- Insulates the end of a motor's stator core and guides the wire round its teeth; one at each end, 12,000 a year.
- Datum: the core's end face and axis, with a tooth at 0°.
- Core: twelve teeth 9.5 mm wide, bore 79, slot floors at radius 52.3, slot openings 3 wide. Behind the tooth tips the slots begin 41.3 from the axis; their corners have a radius of 0.6. Three 2.5 mm holes at radius 54.5, at 30°, 150° and 270°.
- Slot liners follow the slot walls and stand 2.5 mm out of the iron.
- Each tooth gets 46 turns of 0.9 mm wire between radii 42.3 and 52, wound by a needle that passes through the slots. The end turns build up 6 mm.
- Wire ends must get out radially between the coils.
- Room: 13 mm from the iron, inside a 114 mm housing bore. A rotor 77.6 mm across passes through.
- 200 V supply, winding at about 120 °C, dipped in varnish.

Twelve identical wire guides on one ring call for moulding. Glass-filled PBT stands the winding's heat and the pull of the wire.

A 2.5 mm plate repeats the core's slots, so the liners pass through it and end level with its face. Over each tooth rises a crown with edges of 2 mm radius, which spares the enamel as the wire turns. Cheeks on either side of the coil reach 10.5 mm from the iron, enough for the 6 mm of end turns.

The outer cheek is a 1.6 mm wall with a 7 mm gap at every slot, where the wire ends leave. Pockets from below leave each crown 2 mm thick, so there are no thick lumps to sink.

Three pegs of 2.25 mm locate it in the core's holes. Their pattern is the same when turned over, so one mould serves both ends.

The part in CadQuery (millimetres):

```python
"""End insulator. Each coil lies between two cheeks, on a rounded crown that leads the wire over the end of its tooth."""

import math
import cadquery as cq

STATOR_BORE = 79
SLOTS, TOOTH_W, SLOT_FLOOR, SLOT_MOUTH, SLOT_OPENING, SLOT_R = 12, 9.5, 52.3, 41.3, 3, 0.6
PEG_R, PEG_HOLE, PEG_L = 54.5, 2.5, 3  # the sheets are stacked on pins through these holes
INSULATOR_T, INSULATOR_D, CROWN, CHEEK_T, CHEEK_GAP = 2.5, 113, 2, 1.6, 7
CHANNEL_T = 0.3
COIL_SPAN, END_TURN = (42.3, SLOT_FLOOR - CHANNEL_T), 6
INSULATOR_H = INSULATOR_T + CROWN + END_TURN


def polar(r, angle):
    return r * math.cos(math.radians(angle)), r * math.sin(math.radians(angle))


def bolt_circle(r, count, start):
    return [polar(r, start + 360 * k / count) for k in range(count)]


PEGS = bolt_circle(PEG_R, 3, 30)
HALF_PITCH = 180 / SLOTS


def around(body, start=0):
    """Copies of a body, one per pitch."""
    shape = body.val()
    return (
        cq.Workplane("XY")
        .polarArray(0, start, 360, SLOTS)
        .eachpoint(lambda loc: shape.moved(loc), True)
    )


def stator_slot():
    """The room between two teeth and its opening, for a slot that lies along +X."""
    apex = TOOTH_W / 2 / math.sin(math.radians(HALF_PITCH))
    mouth_y = (SLOT_MOUTH - apex) * math.tan(math.radians(HALF_PITCH))
    x, y = polar(SLOT_FLOOR, HALF_PITCH - math.degrees(math.asin(TOOTH_W / 2 / SLOT_FLOOR)))
    room = (
        cq.Workplane("XY")
        .moveTo(SLOT_MOUTH, -mouth_y)
        .lineTo(x, -y)
        .threePointArc((SLOT_FLOOR, 0), (x, y))
        .lineTo(SLOT_MOUTH, mouth_y)
        .close()
        .extrude(INSULATOR_T)
        .edges("|Z")
        .fillet(SLOT_R)
    )
    opening = cq.Workplane("XY").center(SLOT_MOUTH - 1.5, 0).rect(5, SLOT_OPENING).extrude(INSULATOR_T)
    return room.union(opening)


def crown_pocket():
    """It keeps the walls even under the crown."""
    profile = cq.Sketch().rect(COIL_SPAN[1] - COIL_SPAN[0] - 1, TOOTH_W - 4).vertices().fillet(1)
    return (
        cq.Workplane("XY", origin=(sum(COIL_SPAN) / 2, 0, 0))
        .placeSketch(profile)
        .extrude(INSULATOR_T, taper=1)
    )


top, inner_cheek, outer_cheek = INSULATOR_T + CROWN, COIL_SPAN[0] - 1.3, SLOT_FLOOR + 0.1
crown = (
    cq.Workplane("YZ", origin=(inner_cheek + 0.6, 0, 0))
    .center(0, (INSULATOR_T - 0.5 + top) / 2)
    .rect(TOOTH_W, CROWN + 0.5)
    .extrude(outer_cheek - inner_cheek)
    .edges("|X and >Z")
    .fillet(CROWN)
)

inner = (
    cq.Workplane("XY", origin=(0, 0, INSULATOR_T))
    .center(inner_cheek, 0)
    .rect(CHEEK_T, TOOTH_W - 0.6)
    .extrude(INSULATOR_H - INSULATOR_T, taper=1)
)

draft = (INSULATOR_H - INSULATOR_T) * math.tan(math.radians(1))
gap = (
    cq.Workplane("YZ", origin=(outer_cheek - 1.5 * CHEEK_T, 0, 0))
    .polyline([
        (-CHEEK_GAP / 2, INSULATOR_T),
        (CHEEK_GAP / 2, INSULATOR_T),
        (CHEEK_GAP / 2 + draft, INSULATOR_H),
        (-CHEEK_GAP / 2 - draft, INSULATOR_H),
    ])
    .close()
    .extrude(3 * CHEEK_T)
)
outer = (
    cq.Workplane("XZ")
    .polyline([
        (outer_cheek, INSULATOR_T),
        (outer_cheek + CHEEK_T, INSULATOR_T),
        (outer_cheek + CHEEK_T - draft, INSULATOR_H),
        (outer_cheek + draft, INSULATOR_H),
    ])
    .close()
    .revolve(360, (0, 0, 0), (0, 1, 0))
    .cut(around(gap, HALF_PITCH))
)

peg_d = PEG_HOLE - 0.25
peg = cq.Solid.makeCone(
    peg_d / 2,
    peg_d / 2 - PEG_L * math.tan(math.radians(1)),
    PEG_L,
    cq.Vector(0, 0, 0),
    cq.Vector(0, 0, -1),
)
pegs = cq.Workplane("XY").pushPoints(PEGS).eachpoint(lambda loc: peg.moved(loc), True)

insulator = (
    cq.Workplane("XY")
    .circle(INSULATOR_D / 2)
    .circle(STATOR_BORE / 2 + 0.3)
    .extrude(INSULATOR_T)
    .cut(around(stator_slot(), HALF_PITCH))
    .union(outer)
    .union(around(crown.union(inner)))
    .cut(around(crown_pocket()))
    .union(pegs)
)

result = insulator
```
